An optical encoder's board must be held over its turning disc, with the read chip within 0.4 mm of its track, in a motor at about 100 °C; 50,000 are needed a year. Heights count from the bracket's floor, which has a 20 mm bore on the axis, a 2.05 mm hole 1.7 deep at radius 22, 270°, and M2.5 threads at radius 24.5, 45° and 225°. A 13 mm hub turns in the bore, with a 20 mm flange from 4.7 mm up and a 36 mm disc from 6 to 7 mm; it is fitted after this part. The board is 57 mm across and 1.6 thick, and its underside must lie at 9.4 mm. It has 2.05 mm holes at radius 22, 90° and 270°, and 2.9 mm holes over the threads. The space is 65 mm wide.

Position matters most here, so one moulding links bracket and board directly. PPS with 40% glass keeps its shape at 100 °C, and a mould forms all the locating features in one shot.

Underneath, a 19.94 mm pilot enters the 20 mm bore and a 2 mm peg stops rotation. On top, two 2 mm pegs locate the board. They stand 2.2 mm high, so their bevelled tips come through it.

Between them is a cup, 42 mm across and 9.4 mm high, with walls of 1.5 to 1.8 mm. It clears the disc by about 1.2 mm all round and shields it. The floor is 1.5 mm thick, with a 16.9 mm opening that leaves nearly 2 mm round the hub.

Two ears, 6 mm wide, take the screws that hold board and carrier together. The walls lean 1° for release, and the inside corners have a radius of 0.8 mm.

CAD program (build123d, mm):

```python
"""Encoder carrier. A cup round the disc: a pilot and a peg below, two pegs that locate the board, and two ears for its screws."""

import math
from build123d import *

CLEARANCE = {2.5: 2.9, 3: 3.4, 4: 4.5}
MOULD_DRAFT, LEAD_IN = 1, 0.3
WALL_R = 0.8
POST_R = 24.5
POST_D = 7
POST_ANGLE = 45
BOARD_T = 1.6
CARRIER_AT, CARRIER_PILOT, CARRIER_T, CARRIER_D = 97.2, 20, 1.5, 42
CARRIER_PEG_D = 2
CARRIER_PEG_R = 22
LUG_W = 3.4
DISC_AT = 103.2
DISC_T = 1
READ_GAP, READ_HEAD, READ_ANGLE = 1.5, (5, 5, 0.9), 270
READ_HEAD_AT = DISC_AT + DISC_T + READ_GAP
ENCODER_BOARD_AT = READ_HEAD_AT + READ_HEAD[2]
BOTTOM = (Align.CENTER, Align.CENTER, Align.MIN)
UNDER = (Align.CENTER, Align.CENTER, Align.MAX)


def lean(height, angle):
    return height * math.tan(math.radians(angle))


def level(shape, z):
    """The edges of a shape that lie flat at height z."""
    return shape.edges().filter_by(lambda e: abs(e.bounding_box().min.Z - z) + abs(e.bounding_box().max.Z - z) < 1e-3)


def facing_front(z):
    return Plane((0, 0, z), x_dir=(1, 0, 0), z_dir=(0, 0, -1))


height, pilot, peg = ENCODER_BOARD_AT - CARRIER_AT, CARRIER_PILOT / 2 - 0.03, CARRIER_PEG_D / 2
with BuildPart() as carrier:
    with BuildSketch() as outline:
        Circle(CARRIER_D / 2)
        SlotOverall(2 * POST_R + POST_D - 1, POST_D - 1, rotation=POST_ANGLE)
        SlotCenterToCenter(2 * CARRIER_PEG_R, LUG_W, rotation=READ_ANGLE)
        fillet(outline.vertices().filter_by(lambda v: abs(Vector(v).length - CARRIER_D / 2) < 1e-3 and abs(v.Y) > 1), WALL_R)
    extrude(amount=height, taper=MOULD_DRAFT)
    with BuildSketch(facing_front(height)):
        Circle(CARRIER_D / 2 - CARRIER_T - 0.2)
    extrude(amount=height - CARRIER_T, taper=MOULD_DRAFT, mode=Mode.SUBTRACT)
    fillet(level(carrier.part, CARRIER_T), WALL_R)
    Cone(pilot - 0.03, pilot, CARRIER_T, align=UNDER)
    Hole(pilot - CARRIER_T)
    with PolarLocations(POST_R, 2, POST_ANGLE):
        Cone(CLEARANCE[2.5] / 2, CLEARANCE[2.5] / 2 + lean(height, MOULD_DRAFT), height, align=BOTTOM, mode=Mode.SUBTRACT)
    with PolarLocations(CARRIER_PEG_R, 1, READ_ANGLE):
        Cylinder(peg, CARRIER_T, align=UNDER)
    with Locations((0, 0, height)), PolarLocations(CARRIER_PEG_R, 2, READ_ANGLE):
        Cylinder(peg, BOARD_T + 2 * LEAD_IN, align=BOTTOM)
    chamfer([*level(carrier.part, height + BOARD_T + 2 * LEAD_IN), *level(carrier.part, -CARRIER_T).filter_by(lambda e: e.radius < 2 * peg)], LEAD_IN)

result = carrier.part
```
